- Fixed foot of a four-axis loading arm, between its steel stand and the waist reducer.
- Datum: waist axis; z = 0 is the stand's top, with 1 mm shims on it.
- Stand: M20 threads in pairs on the four diagonals, 385 mm out and 24 to each side; two 16 mm dowels at 415.
- Reducer: 390 mm face at z = 130, twelve M16 threads on 340, reached from below. Its turning case is 450 across, and 510 above z = 275.
- Leads rise through a 110 mm tube on the axis, from connectors on a 256 x 258 lid, 416 mm out on one side.
- Opposite: a stop lever on a pivot 305 out at z = 54, between two buffers of 100 x 80, each taking 70 kN.
- With the lid toward -y: the reducer's grease outlet at x = 97, y = 0; a 12 mm zeroing pin from the turret above at x = 44, y = -312, into the connector box's top at z = 285. Four M16 lifting eyes, 335 out on the diagonals.
- Loads: 27 kN m tipping, 12 kN m twist.
- Outdoors; 60 a year.

A ring, a floor, four feet, a connector box and a stop pocket would make a long list of plates to weld. At 60 a year one sand casting in ductile iron is simpler, and only its seats are machined.

The body is a drum of 250 mm radius, whose upper wall of 14 to 21 mm clears the turning case. Below the floor, where the load passes, the wall is 26 mm thick, and tipping gives it about 27e6 / (π x 243² x 26) = 6 MPa.

The feet decide more. Tipped over a diagonal, one takes 27 / 0.77 = 35 kN. A bare foot 26 mm thick would bend with 35,000 x 128 / 19,150 = 234 MPa, so each has two gussets up the drum. On each foot's underside only a round pad is milled.

The reducer sits in a 5 mm recess on a floor 33 mm thick, with room for the leads below it. The stop lever stands in a closed frame with a seat for each buffer; its pin is held at both ends, in an outer ear and in the drum.

The room round the turning case needs a drain. Without one, rain that blows in over the rim would stand on the floor, and 9 mm of it reaches the case and its seal. So a 10 mm hole goes through the wall at z = 137 on each of the two sides between connector box and stop pocket. It cuts 1 mm into the floor, so that the water finds its way out.

The model, in build123d:

```python
"""Base."""

import math
from collections import namedtuple
from build123d import *

DRAFT, STOCK, END_STOCK, LEAD_IN = 2, 3, 5, 1
PITCH = {4: 0.7, 5: 0.8, 6: 1, 8: 1.25, 10: 1.5, 12: 1.75, 16: 2, 20: 2.5}
TAP_DRILL = {4: 3.3, 5: 4.2, 6: 5, 8: 6.8, 10: 8.5, 12: 10.2, 16: 14, 20: 17.5}
CLEAR = {4: 4.5, 5: 5.5, 6: 6.6, 8: 9, 10: 11, 12: 13.5, 16: 17.5, 20: 22}
COUNTERBORE = {4: 8, 5: 10, 6: 11, 8: 15, 10: 18, 12: 20, 16: 26, 20: 36}
Reducer = namedtuple("Reducer", "output body flange seat case circle screw screws discs cranks posts sun hollow ratio")
WAIST_REDUCER = Reducer(390, 450, 510, (145, 175), (12, 184), 480, 12, 16, (54, 130), 135, 148, 72, 146, 36.3)
BASE_R, BASE_WALL, BASE_HEIGHT, BASE_FLOOR = 250, 18, 256, (100, 130)
FOOT_REACH, FOOT_WIDTH, FOOT_THICK, FOOT_BOLT = 435, 170, 32, (385, 24)
FOOT_PAD, FOOT_EYE, FOOT_DOWEL, LEVELLING = (375, 110), 335, 415, 1  # the shims under the feet are picked on site
BOX_WIDTH = 270
BOX_FRONT = 416
BOX_HEIGHT = 285
TUBE_OD = 110
TUBE_FLANGE = (160, 10)
TUBE_CIRCLE = 138
WAIST_OUTPUT_CIRCLE, WAIST_OUTPUT_SCREWS = 340, 12
WAIST_DRAIN = (97, 0)
WAIST_GALLERY = 220
BASE_EARTH = (110, -80)
O_RING_REBATE = (4, 2.3)  # width and depth, for a cord of 3
HUB_RECESS = 5
MAIN_BUFFER = (100, 80, 20)
STOP_LEVER = (40, 90)
STOP_Y = 305
STOP_Z, STOP_BUFFER, STOP_SWING, STOP_PIN = 54, 160, 9.7, (22, 25, 32)  # its pivot, and the buffers above that; it tips over so far, so that the range is a full turn
STOP_POCKET, POCKET_WALL, POCKET_FLOOR, STOP_EAR = (330, 390, 272), 16, (122, 136), (353, 385)  # width, reach and height; y from and to of the ear that holds the pin
ZERO_PIN = 12
WAIST_ZERO = (315, 278)
WAIST_LEADS = {(column, row): (16 * column, 24 + 18 * row, d) for row, sizes in enumerate(((12, 12, 14, 14, 14), (8, 9, 9, 9, 9))) for column, d in enumerate(sizes, -2)}
Clamp = namedtuple("Clamp", "leads height screws screw")
WAIST_CLAMP = Clamp(WAIST_LEADS, 55, 48, "M6x65")
CELLAR_CLAMP_Y = -195
X, Y, Z = Vector(1, 0, 0), Vector(0, 1, 0), Vector(0, 0, 1)
Boss = namedtuple("Boss", "x y r")
FEATURES = []  # what the part is made of, in order: the casting, then each cut


def polar(length, angle):
    return length * math.cos(math.radians(angle)), length * math.sin(math.radians(angle))


def ring(centre, way, circle, count, start=0):
    """Points on a bolt circle round an axis."""
    u, v = (X, Y) if way.Z else (X, Z) if way.Y else (Y, Z)
    return [Vector(centre) + u * a + v * b for a, b in (polar(circle / 2, start + 360 * k / count) for k in range(count))]


def corners(size, at=(0, 0)):
    return [(at[0] + i * size[0] / 2, at[1] + j * size[1] / 2) for i, j in ((-1, -1), (1, -1), (1, 1), (-1, 1))]


def outline(*points):
    """A face through corners (x, y) or (x, y, radius); it wraps a Boss, and then runs anticlockwise."""
    radius = lambda c: c.r if isinstance(c, Boss) else 0
    ways = []
    for a, b in zip(points, points[1:] + points[:1]):
        angle = math.atan2(b[1] - a[1], b[0] - a[0]) + math.asin((radius(a) - radius(b)) / math.dist(a[:2], b[:2]))
        ways.append(Vector(math.cos(angle), math.sin(angle)))
    bends = []
    for c, before, after in zip(points, ways[-1:] + ways[:-1], ways):
        at = Vector(c[0], c[1])
        if isinstance(c, Boss):
            bends.append((at + before.cross(Z) * c.r, before, at + after.cross(Z) * c.r))
        else:
            back = c[2] * math.tan(math.radians(before.get_angle(after)) / 2) if len(c) > 2 else 0
            bends.append((at - before * back, before, at + after * back))
    edges = []
    for (start, way, end), following in zip(bends, bends[1:] + bends[:1]):
        if (end - start).length > 1e-6:
            edges.append(Edge.make_tangent_arc(start, way, end))
        edges.append(Edge.make_line(end, following[0]))
    face = Face(Wire(edges))
    return face if face.normal_at().Z > 0 else -face


def mirrored(half):
    """An outline that is symmetric about x = 0."""
    return outline(*half, *[(-c[0], *c[1:]) for c in half[::-1]])


def oblong(width, height, r=0, at=(0, 0)):
    return outline(*[(*p, r) for p in corners((width, height), at)])


def disc(d, at=(0, 0)):
    return Face(Wire.make_circle(d / 2, Plane(Vector(*at))))


def prism(face, low, high, plane=Plane.XY):
    return plane * Solid.extrude(Pos(0, 0, low) * face, Z * (high - low))


def spun(*points):
    """A body of revolution about z through corners (r, z) or (r, z, radius)."""
    return Solid.revolve(Plane.XZ * outline(*points), 360, Axis.Z)


def rod(d, low, high, at=(0, 0), plane=Plane.XY):
    return prism(disc(d, at), low, high, plane)


def slab(face, low, high, parting=0, edge=6):
    """A cast plate, drafted from the parting, with round edges."""
    halves = []
    for end in (low, high):
        if end != parting:
            half = Solid.extrude_taper(face if end > parting else -face, Z * (end - parting), DRAFT)
            rim = half.faces().sort_by(Axis.Z)[-1 if end > parting else 0].edges()
            halves.append(Pos(0, 0, parting) * (half.fillet(edge, rim) if edge else half))
    return halves[0].fuse(halves[1]) if halves[1:] else halves[0]


def note(kind, **sizes):
    FEATURES.append(dict(kind=kind, **sizes))


def cast(builder, *cores):
    """What is drawn so far is the pattern; the cores hollow it, and reach out of it as prints."""
    pattern = builder.part
    if cores:
        add(cores, mode=Mode.SUBTRACT)
    note("casting", pattern=pattern, cores=cores, casting=builder.part)


def cut(kind, cutter, spots, way, **sizes):
    spots = [Vector(p) for p in spots]
    note(kind, spots=spots, way=way, **sizes)
    add([Plane(p, x_dir=X if abs(way.X) < 1e-9 else Y if abs(way.Y) < 1e-9 else Z, z_dir=way) * cutter for p in spots], mode=Mode.SUBTRACT)


def faced(at, way, d, hole=0):
    """A round face, milled through the casting's stock; hole is what is open in its middle."""
    cut("face", rod(d, 0, END_STOCK + 0.5), [at], way, d=d, hole=hole)


def flat(at, way, length, width, stock=STOCK):
    """A flat pad that stands free, so that the cutter runs over its edges."""
    cut("flat", prism(oblong(length, width), 0, stock + 2), [at], way, length=length, width=width, stock=stock)


def bored(at, way, d, depth, hole=0, lead=True):
    """A seat from one side, with a lead-in."""
    r = d / 2
    mouth = [(r, -LEAD_IN), (r + LEAD_IN, 0)] if lead else [(r, 0)]
    cut("bore", spun((0, -depth), (r, -depth), *mouth, (0, 0)), [at], way, d=d, depth=depth, hole=hole, lead=lead)


def o_ring_rebate(at, way, bore):
    """At the mouth of a bore; the mating face squeezes the ring by 23%."""
    bored(at, way, bore + 2 * O_RING_REBATE[0], O_RING_REBATE[1], bore - 2 * STOCK, lead=False)


def drilled(spots, way, d, depth, head=0, sunk=0, sink=0, above=0):
    """Holes right through a wall of that depth, with a counterbore (head, sunk) or a countersink (sink)."""
    mouth = [(d / 2, -sunk), (head / 2, -sunk), (head / 2, above)] if head else [(d / 2, (d - sink) / 2), (sink / 2, 0)] if sink else [(d / 2, above)]
    cut("hole", spun((0, -depth - 1), (d / 2, -depth - 1), *mouth, (0, above)), spots, way, d=d, depth=depth, head=head, sunk=sunk, sink=sink, above=above)


def for_screws(spots, way, size, depth, sunk=0, above=0):
    drilled(spots, way, CLEAR[size], depth, COUNTERBORE[size] if sunk else 0, sunk, above=above)


def tapped(spots, way, size, depth, through=False, fine=0, deep=0, jig=False):
    """A blind hole is drilled three pitches past its thread, or so deep; jig: out of the mill's reach."""
    core, deep = (size - fine if fine else TAP_DRILL[size]) / 2, deep or depth + 3 * PITCH[size]
    bottom = [(0, -depth - 1), (size / 2, -depth - 1)] if through else [(0, -deep - 0.6 * core), (core, -deep), (core, -depth), (size / 2, -depth)]
    cut("thread", spun(*bottom, (size / 2, 0), (0, 0)), spots, way, d=size, depth=depth, through=through, fine=fine, deep=deep, jig=jig)


def for_grease_plugs(spots, way, depth, deep=0):
    """M10 x 1, for taper plugs DIN 906: through a wall, or at the mouth of a passage so deep."""
    tapped(spots, way, 10, depth, through=not deep, fine=1, deep=deep, jig=True)


def reamed(spots, way, d, depth, through=False, jig=False):
    """A blind hole is drilled 2 deeper; in a jig the reamer follows it to the bottom."""
    core = d / 2 - (0.1 if d <= 13 else 0.25)
    foot = [(d / 2, -depth - 2)] if jig else [(core, -depth), (d / 2, -depth)]
    bottom = [(0, -depth - 1), (d / 2, -depth - 1)] if through else [(0, -depth - 2 - 0.6 * core), (core, -depth - 2), *foot]
    cut("ream", spun(*bottom, (d / 2, 0), (0, 0)), spots, way, d=d, depth=depth, through=through, jig=jig)


def core_pin(at, d, low, high):
    """The core of a bore that is machined to d."""
    return rod(d - 2 * STOCK, low, high, at)


def toward(angle):
    return X.rotate(Axis((0, 0, 0), -Y), angle)


def foot_bolts(z):
    return [Vector(FOOT_BOLT[0], side * FOOT_BOLT[1], z).rotate(Axis.Z, 45 + 90 * k) for k in range(4) for side in (-1, 1)]


def on_feet(reach, z, feet=range(4)):
    return [Vector(*polar(reach, 45 + 90 * k), z) for k in feet]


def lid_screws():
    return [(x, z) for x in (-115, 115) for z in (32, 143, 254)]


def waist_buffers():
    """Seat and axis of the buffer on each side of the stop lever, square to it when it has tipped over."""
    ways = [(side, toward(90 - side * STOP_SWING), toward(90 + side * (90 - STOP_SWING))) for side in (-1, 1)]
    return [(Vector(0, STOP_Y, STOP_Z) + along * STOP_BUFFER - way * (STOP_LEVER[0] / 2 + MAIN_BUFFER[1]), way) for side, along, way in ways]


inner, floor = BASE_R - BASE_WALL, BASE_FLOOR[1] + HUB_RECESS
with BuildPart() as base:
    add(spun((0, 6), (BASE_R + 20, 6), (BASE_R + 19, 24, 6), (BASE_R + 7, 26, 6), (BASE_R, BASE_HEIGHT, 6), (0, BASE_HEIGHT)))
    foot = oblong(220, FOOT_WIDTH, 40, (FOOT_REACH - 110, 0))
    gussets = [Solid.make_loft([(Pos(0, 0, z) * oblong(reach - 232, width, 6, (116 + reach / 2, side * 62))).outer_wire() for z, reach, width in ((20, FOOT_REACH - 45, 24), (150, 262, 15))], True) for side in (-1, 1)]
    with PolarLocations(0, 4, start_angle=45):
        add([slab(foot, 6, FOOT_THICK, 6), *gussets, slab(disc(FOOT_PAD[1], (FOOT_PAD[0], 0)), LEVELLING - STOCK, 6, 6, 0)])
    add(slab(oblong(BOX_WIDTH + 24, 236, 18, (0, 118 - BOX_FRONT - 12)), 6, BOX_HEIGHT, 6) - rod(2 * BASE_R + 26, BASE_HEIGHT - 8, 300))  # connector box
    add(prism(oblong(400, 400, 0, (0, 150)), BOX_FRONT + STOCK, BOX_FRONT + 50, Plane.XZ), mode=Mode.SUBTRACT)
    # pocket of the stop lever: a closed frame on a floor, with a seat for a buffer at each end, and an ear for the pin below
    width, reach, height = STOP_POCKET
    ear = prism(outline((-90, POCKET_FLOOR[0] + 5), (-36, 16, 20), (36, 16, 20), (90, POCKET_FLOOR[0] + 5)), -STOP_EAR[1], -STOP_EAR[0], Plane.XZ)
    hub_face = STOP_Y - STOP_LEVER[1] / 2 - 1
    hub = rod(70, -hub_face, 0, (0, STOP_Z), Plane.XZ)
    pocket = slab(oblong(width, 220, 24, (0, reach - 110)), 6, height, 6) - rod(2 * BASE_R + 12, BASE_HEIGHT - 2, 300)
    under = slab(mirrored([(95, 207), (185, 297), (185, reach + 30)]), 6, POCKET_FLOOR[0], 6, 14) - [base.part, ear, hub]
    under += prism(oblong(124, STOP_LEVER[1] + 8, 10, (0, STOP_Y)), POCKET_FLOOR[0] - 1, POCKET_FLOOR[1])
    add(pocket)
    seat_at, seat_way = waist_buffers()[1]
    lean = [seat_at + seat_way.cross(Y) * by for by in (-80, 120)]
    well = prism(mirrored([(at.X, at.Z) for at in lean]), -reach, -200, Plane.XZ) & slab(oblong(400, 200, 0, (0, reach - POCKET_WALL - 6 - 100)), POCKET_FLOOR[1], 300, 300, 0)
    add(well - spun((0, 0), (BASE_R + 7, 0), (BASE_R, BASE_HEIGHT), (0, BASE_HEIGHT)), mode=Mode.SUBTRACT)
    add(spun((0, floor + STOCK), (198, floor + STOCK), (203, floor - 2), (inner + 1, floor - 2, 8), (inner + 5, 300), (0, 300)), mode=Mode.SUBTRACT)  # room for the reducer, 8 clear of its case
    cellar = spun((0, -40), (inner, -40), (inner, 0), (inner - 4, BASE_FLOOR[0] - STOCK, 12), (0, BASE_FLOOR[0] - STOCK))  # room for the harness
    room = prism(oblong(240, 244, 30, (0, 143)), 200, BOX_FRONT - 24, Plane.XZ) - spun((0, 0), (BASE_R + 4, 0), (BASE_R + 2, 225), (BASE_R + 27, 240), (BASE_R + 27, 300), (0, 300))
    room += [prism(oblong(204, 222, 16, (0, 143)), 300, BOX_FRONT + 70, Plane.XZ), prism(oblong(150, 52, 20, (0, 56)), inner - 50, BASE_R + 40, Plane.XZ)]
    cast(base, room + [cellar, core_pin((0, 0), TUBE_OD, 60, 180)], under)
    for at in on_feet(FOOT_PAD[0], LEVELLING):
        flat(at, -Z, FOOT_PAD[1] + 6, FOOT_PAD[1] + 6)
    faced((0, 0, BASE_FLOOR[0]), -Z, TUBE_FLANGE[0] + 6, TUBE_OD - 2 * STOCK)
    faced((0, 0, floor), Z, WAIST_REDUCER.output + 12, TUBE_OD - 2 * STOCK)
    bored((0, 0, floor), Z, WAIST_REDUCER.output, HUB_RECESS, TUBE_OD - 2 * STOCK)
    bored((0, 0, BASE_FLOOR[0]), -Z, TUBE_OD, BASE_FLOOR[1] - BASE_FLOOR[0] + 1, TUBE_OD - 2 * STOCK)
    o_ring_rebate((0, 0, BASE_FLOOR[0]), -Z, TUBE_OD)
    bored((0, 0, BASE_FLOOR[1]), Z, WAIST_GALLERY + 6, O_RING_REBATE[1], TUBE_OD - 2 * STOCK, lead=False)  # grease gallery under the reducer, inside an O-ring
    flat((0, -BOX_FRONT, 146), -Y, BOX_WIDTH + 30, 290)
    for_screws(foot_bolts(FOOT_THICK), Z, 20, FOOT_THICK, 2)
    for_screws(ring((0, 0, BASE_FLOOR[0] - STOCK), Z, WAIST_OUTPUT_CIRCLE, WAIST_OUTPUT_SCREWS, 15), -Z, 16, 34, STOCK)
    tapped(ring((0, 0, BASE_FLOOR[0]), Z, TUBE_CIRCLE, 4, 45), -Z, 8, 16)
    tapped([(x, -BOX_FRONT, z) for x, z in lid_screws()], -Y, 6, 14)
    tapped([(x, y, BASE_FLOOR[0] - STOCK) for x, y in (BASE_EARTH, *[(side * WAIST_CLAMP.screws, CELLAR_CLAMP_Y) for side in (-1, 1)])], -Z, 6, 14, jig=True)
    for_grease_plugs([(*WAIST_DRAIN, BASE_FLOOR[0] - STOCK)], -Z, 12, 34)
    for way in (-X, X):
        drilled([way * (BASE_R + 4) + Z * (floor + 2)], way, 10, 30)  # rain drains from round the turning case; 1 into the floor, and past the fillet
    reamed([(0, STOP_EAR[1], STOP_Z)], Y, STOP_PIN[1], STOP_EAR[1] - STOP_EAR[0], through=True, jig=True)
    reamed([(0, hub_face, STOP_Z)], Y, STOP_PIN[0], hub_face + 4 - inner, through=True, jig=True)
    for at, way in waist_buffers():
        tapped([at - way * 40], -way, 12, 40, through=True, jig=True)
    tapped(on_feet(FOOT_EYE, FOOT_THICK), Z, 16, FOOT_THICK, through=True, jig=True)
    reamed(on_feet(FOOT_DOWEL, FOOT_THICK, (0, 2)), Z, 16, FOOT_THICK, through=True, jig=True)
    reamed([(*polar(*WAIST_ZERO), BOX_HEIGHT)], Z, ZERO_PIN, 10, jig=True)

result = base.part
```
